- Carries the two rear mounts of a mining truck's cab; 60 a year.
- Datum: front face of the bay wall behind it, forward; outer face of the frame rail, outward.
- The side sill's inner face is 1,185 out. Wall, rail and sill are steel S355 and may be welded to. The wall is 20 thick.
- Mount centres: 55 forward, at 125 and 1,125 out.
- Each mount is a pair of rubbers 100 across that grips a seat 40 thick with a bore of 76. The seat's top is 60 below the cab floor's top face.
- An oil tank stands 264 forward.
- In a roll-over each mount may pull or push about 200 kN: half the truck's weight sideways at the cab roof, shared by two mounts.
- Mud and vibration.

The roll-over load decides this part, not the cab's weight. The mounts need a seat 40 thick, so I make the whole bearer one plate of that thickness. A thinner beam with two welded-on seats would have more seams just where the pull is greatest.

The plate is 1,185 x 160. It fills the space from rail to sill and lies along the bay wall, so it can be welded on three sides. The load then goes straight into the wall, on a lever of only 55: 200 kN x 55 mm = 11 kNm. Spread at 45° over 186 of width, that bends the plate to 222 MPa, against a yield of 345 for S355 this thick. The wall is weaker. It is 20 thick and takes half the moment above the plate and half below: 5.5 kNm on the same width, or 444 MPa by the elastic sum. So it yields and bends. Fully yielded it carries 345 MPa x 186 x 20² / 4 = 6.4 kNm, which should still hold the cab. A roll-over test has to confirm it.

The rubbers come within 5 of the wall, so along a square edge only fillets of 5 would fit, and 11 kNm would load their throats to about 400 MPa. The plate's rear edge therefore has bevels of 12 x 45° top and bottom, to be welded full and ground flush under the rubbers. That weld sees 237 MPa. The bevels end 5 short of the bores, so they can't go much deeper.

The 160 covers the full rubber and leaves 67 of metal ahead of each bore, with 104 still free to the oil tank. The outline and the two bores of 76 are plasma cut; rubber needs no finer fit. The bevels are then cut with a torch on a track.

The model, in build123d:

```python
"""Rear cab bearer, drawn where it sits in the truck.

y runs forward, and the wall's front face is at y = 7030. Outward is -x, and the rail's outer face is at x = -495.
z runs up, and the cab floor's top face is at z = 1312.
"""

import math
from build123d import *

CAB_ISOLATOR = (100, 76, 40, 30)
FRAME_OUT = 495
BODY_HALF = 1700
BAY_Y = 7030
SILL_T = 20
CAB_X = (-1690, -550)
CAB_Y = (7140, 8620)
CAB_FLOOR = 1312


def level(z):
    """Sketch plane of (x, y); it faces up."""
    return Plane.XY.offset(z)


def outline(plane, *corners):
    """A closed sketch through corners (u, v), or (u, v, radius) where they are rounded."""
    runs = []
    for before, corner, after in zip(corners[-1:] + corners[:-1], corners, corners[1:] + corners[:1]):
        tip = Vector(*corner[:2])
        if len(corner) == 2:
            runs.append([tip])
            continue
        a, b = ((Vector(*c[:2]) - tip).normalized() for c in (before, after))
        half, r = math.radians(a.get_angle(b)) / 2, corner[2]
        runs.append([tip + a * (r / math.tan(half)), tip + (a + b).normalized() * (r / math.sin(half) - r), tip + b * (r / math.tan(half))])
    with BuildSketch(plane) as sketch:
        with BuildLine():
            for run, following in zip(runs, runs[1:] + runs[:1]):
                if len(run) == 3:
                    ThreePointArc(*run)
                if (following[0] - run[-1]).length > 1e-5:
                    Line(run[-1], following[0])
        make_face()
    return sketch.sketch


def pane(plane, u0, u1, v0, v1, r=0):
    return outline(plane, *((u, v, r) if r else (u, v) for u, v in ((u0, v0), (u1, v0), (u1, v1), (u0, v1))))


def grid(us, vs):
    return [(u, v) for u in us for v in vs]


def block(x0, x1, y0, y1, z0, z1, r=0, mode=Mode.ADD):
    extrude(pane(level(z0), x0, x1, y0, y1, r), z1 - z0, mode=mode)


def drill(places, d, depth=70):
    with Locations(*places):
        Hole(d / 2, depth)


def spots(places, points, z=0):
    return [place * Pos(u, v, z) for place in places for u, v in points]


CAB_FEET = grid((CAB_X[0] + 70, CAB_X[1] - 70), (CAB_Y[0] - 55, CAB_Y[1] + 45))
CAB_FLOOR_T, CAB_BEARER_T = 30, CAB_ISOLATOR[2]
CAB_BEARER_Z = CAB_FLOOR - CAB_FLOOR_T - CAB_ISOLATOR[3]
CAB_ISOLATORS = spots([Pos(0, 0, CAB_BEARER_Z - CAB_BEARER_T / 2)], CAB_FEET)
BEARER_LOW = CAB_BEARER_Z - CAB_BEARER_T

with BuildPart() as plate:
    block(SILL_T - BODY_HALF, -FRAME_OUT, BAY_Y, BAY_Y + 160, BEARER_LOW, CAB_BEARER_Z)
    chamfer(plate.edges().filter_by(Axis.X).group_by(Axis.Y)[0], 12)  # bevels for the weld to the wall
    drill(CAB_ISOLATORS[0::2], CAB_ISOLATOR[1])

result = plate.part
```
